A footplate needs a wall that keeps the heel from sliding off. The plate's sole is a flat ABS sheet, 110 mm wide, with its heel corners rounded to 50 mm. Your part stands on the sole's face and follows its edge round the heel.

Strap anchors stand close along both sides with 118 mm between them, so hardly anything may project past the sole's edge. Heels are up to 90 mm wide. Steady the heel to at least 60 mm above the sole; the forefoot should stay free.

With the leg raised, the heel presses on the wall with about 60 N, a quarter of a 25 kg leg. Bare feet, disinfectant, 300 a year.

The wall is a strip that bends one way, so it needs no mould: 3 mm ABS sheet, cut to outline and bent hot over a form. ABS also bonds well to the ABS sole, and glue leaves no screw heads near a bare heel.

The outside follows the sole's edge, 110 mm wide with 50 mm corners. That leaves 104 mm inside for a 90 mm heel and keeps clear of the strap anchors.

The wall is 73 mm high round the heel. From 56 mm forward of the heel its top edge slopes down, and it ends 5 mm above the sole at 145 mm, so the forefoot is free. The long sides also give the joint its area: about 350 mm of edge, 3 mm thick, is over 1,000 mm². The 60 N load is then only 0.06 MPa of shear on the glue.

Peel is the harder load. The heel bears about 35 mm above the joint. If 60 mm of the back takes that alone, 60 x 35 = 2,100 N mm on a section of 60 x 3² / 6 = 90 mm³ is 23 MPa, too much to trust to a glued edge. So the joint needs a fillet of two-part acrylic glue all round the inside, 5 mm up the wall and 5 mm in over the sole. That makes it 8 mm wide: 640 mm³ and 3.3 MPa. It still leaves 94 mm for the heel. The model doesn't have this fillet yet.

Left as cut, the strip's edges would be square, and the top one lies against bare skin behind the ankle. So the top edge, the front ends and the corners between them are rounded to 1 mm on both faces, before the strip is bent.

The part in build123d (millimetres):

```python
"""Heel cup. z runs forward from the back of the heel; x is the height from the ankle's axis, with the sole's face at x = -48."""

import math
from build123d import *

FRAME_Y = 128  # half the distance between the side tubes
SHEET, SHEET_R, FLOOR_Z = 1.5, 1.5, 6
TRAY_END = 226
TRAY_WALL_H = 26
CROSS_L = 81
CROSS_TOP = 46.5
CROSS_KNEE = 105
CROSS_END = 121
PANEL_W = 58
PANEL_WING = 9.5
TRACK_HALF = 38
BRACKET_T = 2
BRACKET_H = 60
BRACKET_LEG = 34
CALF_D = 18
THIGH_D = 16
SHELL_T = 3
SHELL_RIM = 6
STRAP_T = 1.5
STRAP_OUT = 17.5
STRAP_DROOP = 3
CALF_SHELL = dict(start=-202, end=-52, depth=38, flat=16, radius=68, wrap=68, scoop=(-8, -8))  # scoop: how far each end shifts from the rim to the bottom
THIGH_SHELL = dict(start=48, end=177, depth=46, flat=18, radius=85, wrap=62, scoop=(33, 0))
SADDLE_T = 2.5
EYE_T = 4
DISC_L = 9
WASHER_T = 1
STIRRUP_U = -106
STIRRUP_T = 4
STIRRUP_W = 34
STIRRUP_BEND = 32
BACK_U = -57
BACK_T = 4
BACK_HALF = 59
SOLE_T = 5
SOLE_HALF = 55
SOLE_CORNER = 50
CUP_TOP, CUP_BACK, CUP_TIP = 25, 56, 145  # heel cup: the x of its top edge; where the sides begin to fall and where they end, from the heel
CUP_EDGE = 1  # radius on both faces of its top edge and front ends, which touch bare skin
TOE_STRAP = dict(w=143, u=-40, lean=0, width=38, reach=52)
INSTEP_STRAP = dict(w=40, u=-20, lean=28, width=30, reach=44)
WING_SLOT = 4
WING_LOOP = 2.5
ARCH_R = 28
CUSHION_T = 5
CUSHION_WRAP = 60


def sin(degrees):
    return math.sin(math.radians(degrees))


def cos(degrees):
    return math.cos(math.radians(degrees))


STIRRUP_HALF = FRAME_Y - EYE_T / 2 - WASHER_T - DISC_L


def folded(thickness, right, left=None):
    """Section of a bent sheet whose underside starts at the origin. A run is (straight, angle up, inside radius); left mirrors right unless given."""
    under, over = [], []
    for hand, runs in ((1, right), (-1, right if left is None else left)):
        at, heading = Vector(0, 0), 0
        for straight, angle, radius in runs:
            ahead, up = Vector(hand * cos(heading), sin(heading)), Vector(-hand * sin(heading), cos(heading))
            if straight:
                under.append(Edge.make_line(at, at + ahead * straight))
                over.append(Edge.make_line(at + up * thickness, at + up * thickness + ahead * straight))
                at += ahead * straight
            if angle:
                lift = radius + thickness if angle > 0 else -radius
                centre, ups = at + up * lift, [Vector(-hand * sin(heading + angle * k / 2), cos(heading + angle * k / 2)) for k in range(3)]
                under.append(Edge.make_three_point_arc(*[centre - u * lift for u in ups]))
                over.append(Edge.make_three_point_arc(*[centre - u * (lift - thickness) for u in ups]))
                at, heading = centre - ups[2] * lift, heading + angle
        over.append(Edge.make_line(at, at + Vector(-hand * sin(heading), cos(heading)) * thickness))
    return Face(Wire(under + over))


def bent_strip(width, fold):
    """A strip of that width along x, bent as the fold says."""
    with BuildPart() as strip:
        extrude(Plane.YZ * folded(*fold), amount=width / 2, both=True)
    return strip.part


def hammock(shell, tube):
    """Angle and length of a strap's straight run from under a shell to the top of its buckle's saddle."""
    radius = shell["radius"] + SHELL_T
    across, rise, radii = FRAME_Y - shell["flat"], shell["depth"] - radius, radius + STRAP_T + tube / 2 + SADDLE_T
    length = math.sqrt(across**2 + rise**2 - radii**2)
    return math.degrees(math.atan2(rise, across) + math.atan2(radii, length)), length


def shell_fold(shell):
    return SHELL_T, [(shell["flat"], shell["wrap"], shell["radius"]), (SHELL_RIM, 0, 0)]


def shell_strap_fold(shell, tube, tail):
    angle, length = hammock(shell, tube)
    return STRAP_T, [(shell["flat"], angle, shell["radius"] + SHELL_T), (length, -angle, tube / 2 + SADDLE_T), (STRAP_OUT, -90, STRAP_DROOP), (tail, 180, STRAP_T), (9, 0, 0)]


def foot_strap_fold(strap):
    """An arch over the foot; each end passes through its wing and is turned back on itself."""
    return STRAP_T, [(ARCH_FLAT, 90, ARCH_R), (strap["reach"] - ARCH_R - STRAP_T - WING_SLOT / 2 - 1, -180, WING_LOOP), (14, 0, 0)]


ARCH_FLAT = BACK_HALF + BACK_T / 2 - WING_LOOP - ARCH_R - STRAP_T
CROSS_SLANT = (CROSS_END - CROSS_KNEE) / cos(45)
LID_TANGENT = SHEET_R * math.tan(math.radians(22.5))
CORNER = SHEET + SHEET_R
FOLDS = {
    "tray": (SHEET, [(TRAY_END - CORNER, 90, SHEET_R), (TRAY_WALL_H - CORNER, 0, 0)], []),
    "panel": (SHEET, [(PANEL_W / 2 - CORNER, 90, SHEET_R), (PANEL_WING - CORNER, 0, 0)]),
    "cross_member": (SHEET, [(CROSS_L / 2 - CORNER, 90, SHEET_R), (CROSS_TOP - FLOOR_Z - CORNER, 0, 0)]),
    "cross_lid": (SHEET, [(CROSS_KNEE - TRACK_HALF - 0.5 - LID_TANGENT, -45, SHEET_R), (CROSS_SLANT - LID_TANGENT - 0.2, 0, 0)], []),
    "motor_bracket": (BRACKET_T, [(BRACKET_H / 2 - 2 * BRACKET_T, 90, BRACKET_T), (BRACKET_LEG - 2 * BRACKET_T, 0, 0)]),
    "stirrup": (STIRRUP_T, [(STIRRUP_HALF - STIRRUP_BEND - STIRRUP_T, 90, STIRRUP_BEND), (STIRRUP_W / 2 - STIRRUP_U - STIRRUP_BEND - STIRRUP_T, 0, 0)]),
    "back_plate": (BACK_T, [(BACK_HALF - BACK_T, 90, BACK_T), (55, 0, 0)]),
    "heel_cup": (SHELL_T, [(SOLE_HALF - SOLE_CORNER, 90, SOLE_CORNER - SHELL_T), (CUP_TIP - SOLE_CORNER, 0, 0)]),
    "calf_shell": shell_fold(CALF_SHELL),
    "thigh_shell": shell_fold(THIGH_SHELL),
    "calf_strap": shell_strap_fold(CALF_SHELL, CALF_D, 60),
    "thigh_strap": shell_strap_fold(THIGH_SHELL, THIGH_D, 38),
    "toe_strap": foot_strap_fold(TOE_STRAP),
    "instep_strap": foot_strap_fold(INSTEP_STRAP),
    "instep_pad": (CUSHION_T, [(ARCH_FLAT, CUSHION_WRAP, ARCH_R - CUSHION_T), (2, 0, 0)]),
}
SOLE_U = BACK_U + BACK_T + SOLE_T

with BuildPart() as cup:
    with Locations(((SOLE_U + CUP_TOP) / 2, 0, 0)):
        add(bent_strip(CUP_TOP - SOLE_U, FOLDS["heel_cup"]))
    with BuildSketch(Plane.XZ):
        Polygon((CUP_TOP, CUP_BACK), (CUP_TOP, CUP_TIP), (SOLE_U + 5, CUP_TIP), align=None)
    extrude(amount=2 * SOLE_HALF, both=True, mode=Mode.SUBTRACT)
    fillet([e for e in cup.edges() if (e @ 0.5).X > SOLE_U + 1 and ((e @ 0.5).X > CUP_TOP - 1 or (e @ 0.5).Z > CUP_BACK)], CUP_EDGE)  # all but the glued edge

result = cup.part
```
